Crimping pliers have two of these, the second turned over about x; 40,000 a year. Datum: pivot axis, jaws shut, x toward the hand, y outward, z from the mid-plane.

- Pivot shank 7.96 mm; 12.03 mm between its head and washer for both jaws, with 0.03 mm play.
- Tail rivet, 5.96 mm shank, at x 32, y 11.63. The tail sits in a handle channel 8.24 mm wide, whose round back (radius 4.12 mm) starts 6.1 mm outside the rivet. The handle turns from 1.5° to 23.7° against the jaw.
- Sleeves lie along z. Finished heights: 1.4, 2.0, 2.8 and 3.6 mm, however hard the squeeze.
- The pair also trims line up to 2 mm, and stops itself at 14.4° open, with at least 8 mm at the tips.

Worst load: 3.9 kN outward at the tail rivet, held by a sleeve in any position. Salt water.

Cutting edges in salt water call for a stainless steel that hardens, so the jaw is 420, drop forged, milled, hardened and ground at hub face, bores and edges.

The 6 mm hub stands on one side of the mid-plane, so noses and tails of the pair line up. The nose is 4 mm thick to press hard, the tail 8 mm to stand steady in its channel. Rebates 0.6 mm deep along the tail's outer edge clear the channel's round back.

Four round notches, 0.7 to 1.8 mm deep, give half of each height. The lands between them meet and stop the squeeze. The largest notch is nearest the pivot, where the force is greatest.

The hub has a 3 mm slot on one edge and a hook on the other, with edges of about 80°. Each hook shears line across the other jaw's slot. Its back meets a square shoulder behind the other nose, which stops the opening with 9 mm at the tips. The throat has a 5.5 mm radius against cracking.

The part in CadQuery (millimetres):

```python
"""Jaw. The hub stands off to one side, so that the noses and tails of a pair lie in one plane."""

import cadquery as cq
from math import asin, cos, degrees, hypot, radians, sin, tan

THROUGH = 40  # past the side of any piece
TAIL_X, LINK_X, RIVET_Y = 32, 14, 12  # tail rivet: behind the pivot bolt, and ahead of and beside the handle rivet
PIVOT_D = 8
RIVET_HOLE = 6
BORE_CHAMFER = 0.3
HANDLE_OPEN = 16.5  # degrees, each handle
HANDLE_SHUT = 1.5  # leaves 34 mm for the fingers between the grips' ends
LINK_Y, TAIL_Y = (RIVET_Y * cos(radians(angle)) - LINK_X * sin(radians(angle)) for angle in (HANDLE_OPEN, HANDLE_SHUT))
TAIL = hypot(TAIL_X, TAIL_Y)
JAW_OPEN = degrees(asin(TAIL_Y / TAIL) - asin(LINK_Y / TAIL))
NOSE_T, HUB_T, TAIL_T = 4, 6, 8  # narrow dies press hard, and a thick tail stands steady on its rivet
STOCK, FORGE_DRAFT, FORGE_EDGE_R, PARTING_Z = 1, 6, 1.5, 1
NOSE_STEP, TAIL_STEP, STEP_R = -16.5, 19, 0.8  # where the hub stands out on the outer side
STOP_SHOULDER = -12.5  # beyond the throat the nose's inner ramp is a square face, which stops the other jaw's hook
RELIEF_W, RELIEF_DEPTH, RELIEF_R = 3.2, 0.2, 0.4  # run-out of the ground hub face at that shoulder
THROAT_BLEND, TAIL_BLEND, BLEND_R, BLEND_DEPTH = -13, 13.5, 6.35, 0.3  # wide blends lead the load from nose and tail into the hub
OUTER_RAMPS, INNER_RAMPS, RAMP_R = (-16, -13.5, 16, 18.5), (-17.5, -10, 13, 18.5), 2  # x of the forged offset's bends
STOP_X, STOP_LEAN = STOP_SHOULDER / cos(radians(2 * JAW_OPEN)), tan(radians(2 * JAW_OPEN))  # the hook's back lies flat on that shoulder
HOOK_BACK = [(STOP_X - STOCK - y * STOP_LEAN, y, radius) for y, radius in ((-STOCK, 2), (-22, 9.5))]  # as forged
JAW_OUTLINE = [(-36.5, -STOCK, 2.5), *HOOK_BACK, (5, -21.5, 2.5), (2.3, -13, 2), (12, -9.5, 9), (14.5, 3.5, 6),
               (39, 6, 4.5), (39, 17.5, 4.5), (-5.5, 22, 12), (-36.5, 10.5, 3)]
NOTCHES = [(-32.6, 1.5, 0.7), (-29.3, 1.6, 1), (-25.5, 1.9, 1.4), (-20.9, 2.3, 1.8)]  # x, radius, depth
CORNER_R = 1.3  # round inside corners at slot and hook
THROAT_X, STOP_END = -10, -22  # the mouth's cut runs on along the hook's back, which sets how far the cutters open
MOUTH = [(-THROUGH, 0, 0), (-18, 0, 0), (THROAT_X, 1.2, 5.5), (THROAT_X, (STOP_X - THROAT_X) / STOP_LEAN, 0),
         (STOP_X - STOP_END * STOP_LEAN, STOP_END, 0), (-THROUGH, STOP_END, 0)]
CUTTER_SLOT = [(0.5, 26, 0), (0.5, 12.5, CORNER_R), (-2.5, 12.5, CORNER_R), (-2.5, 26, 0)]
HOOK_FACE = [(4.2, -26, 0), (1.3, -13, CORNER_R), (9, -12, 0), (9, -26, 0)]  # passes the slot's edge by 1 mm at its root
BEVEL = 1  # the first side of both cuts leans back by this, and leaves an 80 degree edge on the hub face
CUTTERS = [(CUTTER_SLOT, BEVEL), (HOOK_FACE, -BEVEL)]
REBATE_X, REBATE_Y, REBATE_R, REBATE_DEPTH = 25, 16, 1.6, 0.6  # the tail's outer corners clear the handle's round back


def rounded(workplane, corners):
    """A closed outline on the workplane, from corners given as x, y, radius."""
    points = [cq.Vector(x, y) for x, y, _ in corners]
    for i, (x, y, radius) in enumerate(corners):
        corner = points[i]
        back = (points[i - 1] - corner).normalized()
        ahead = (points[(i + 1) % len(points)] - corner).normalized()
        half = back.getAngle(ahead) / 2
        start = corner + back * (radius / tan(half))
        workplane = workplane.lineTo(start.x, start.y) if i else workplane.moveTo(start.x, start.y)
        if radius:
            middle = corner + (back + ahead).normalized() * (radius / sin(half) - radius)
            end = corner + ahead * (radius / tan(half))
            workplane = workplane.threePointArc((middle.x, middle.y), (end.x, end.y))
    return workplane.close()


def jaw_forging():
    """The jaw as it leaves the dies, with stock on its flat faces, its mouth and both sides of its hook."""
    outer, inner = ([side * (z + STOCK) for z in (NOSE_T / 2, hub, hub, TAIL_T / 2)] for side, hub in ((1, HUB_T), (-1, 0)))
    top, bottom = ([(-THROUGH, z[0], 0), *zip(xs, z, [RAMP_R] * 4), (THROUGH, z[-1], 0)]
                   for xs, z in ((OUTER_RAMPS, outer), (INNER_RAMPS, inner)))
    forging = (
        rounded(cq.Workplane("XY", origin=(0, 0, PARTING_Z)), JAW_OUTLINE)
        .extrude(HUB_T + STOCK, taper=FORGE_DRAFT)
        .mirror("XY", (0, 0, PARTING_Z), union=True)
        .intersect(rounded(cq.Workplane("XZ"), top + bottom[::-1]).extrude(THROUGH, both=True))
    )
    cheeks = [edge for face in forging.faces().vals() if abs(face.normalAt().z) > 0.5 for edge in face.Edges()]
    rim = [edge for edge in cheeks if sum(edge.isSame(other) for other in cheeks) == 1]
    return forging.newObject(rim).fillet(FORGE_EDGE_R)


def jaw_mouth():
    """What is cut away under the nose: down to the lands and the hook's back, and the notches between the lands."""
    mouth = rounded(cq.Workplane("XY"), MOUTH).extrude(HUB_T, both=True)
    for x, radius, depth in NOTCHES:
        mouth = mouth.union(cq.Workplane("XY").moveTo(x, depth - radius).circle(radius).extrude(HUB_T, both=True))
    return mouth


def tail_rebate():
    """What is cut from one face of the tail, along its outer edge."""
    return (
        cq.Workplane("XY", origin=(REBATE_X, REBATE_Y, TAIL_T / 2 - REBATE_DEPTH))
        .box(THROUGH, THROUGH, HUB_T, centered=False)
        .edges("|Z").fillet(REBATE_R)
        .faces("<Z").edges().fillet(RELIEF_R)
    )


nose, tail = NOSE_T / 2, TAIL_T / 2
relief = (
    cq.Workplane("XY", origin=(STOP_SHOULDER, 0, RELIEF_DEPTH - nose))
    .box(RELIEF_W, 2 * THROUGH, nose, centered=(False, True, False))
    .edges("|Y").fillet(RELIEF_R)
)
tail_blend = (
    cq.Workplane("XZ")
    .moveTo(TAIL_BLEND, BLEND_DEPTH - BLEND_R)
    .circle(BLEND_R)
    .extrude(THROUGH, both=True)
)
side_view = (
    rounded(cq.Workplane("XZ"),
            [(-THROUGH, nose, 0), (NOSE_STEP, nose, STEP_R), (NOSE_STEP, HUB_T, 0), (TAIL_STEP, HUB_T, 0),
             (TAIL_STEP, tail, STEP_R), (THROUGH, tail, 0), (THROUGH, -tail, 0), (TAIL_BLEND, -tail, 0),
             (TAIL_BLEND, 0, 0), (STOP_SHOULDER, 0, 0), (STOP_SHOULDER, -nose, 0), (-THROUGH, -nose, 0)])
    .extrude(THROUGH, both=True)
    .cut(relief)
    .cut(tail_blend)
)
throat_blend = cq.Workplane(
    cq.Plane(origin=(THROAT_BLEND, 0, BLEND_DEPTH - BLEND_R), xDir=(0, 0, -1), normal=(0, -1, 0))
).sphere(BLEND_R)

jaw = (
    jaw_forging()
    .intersect(side_view)
    .cut(throat_blend)
    .cut(tail_rebate())
    .cut(tail_rebate().mirror("XY"))
    .cut(jaw_mouth())
)
for corners, lean in CUTTERS:
    leaning = [(x + lean, y, r) for x, y, r in corners[:2]] + corners[2:]
    cutter = rounded(rounded(cq.Workplane("XY"), corners).workplane(offset=HUB_T), leaning).loft()
    jaw = jaw.cut(cutter)
for x, y, d, top, bottom in ((0, 0, PIVOT_D, HUB_T, 0), (TAIL_X, TAIL_Y, RIVET_HOLE, tail, -tail)):
    bore = (
        cq.Workplane("XZ", origin=(x, y, 0))
        .polyline([(0, bottom), (d / 2 + BORE_CHAMFER, bottom), (d / 2, bottom + BORE_CHAMFER),
                   (d / 2, top - BORE_CHAMFER), (d / 2 + BORE_CHAMFER, top), (0, top)])
        .close()
        .revolve(360, (0, 0, 0), (0, 1, 0))
    )
    jaw = jaw.cut(bore)

result = jaw
```
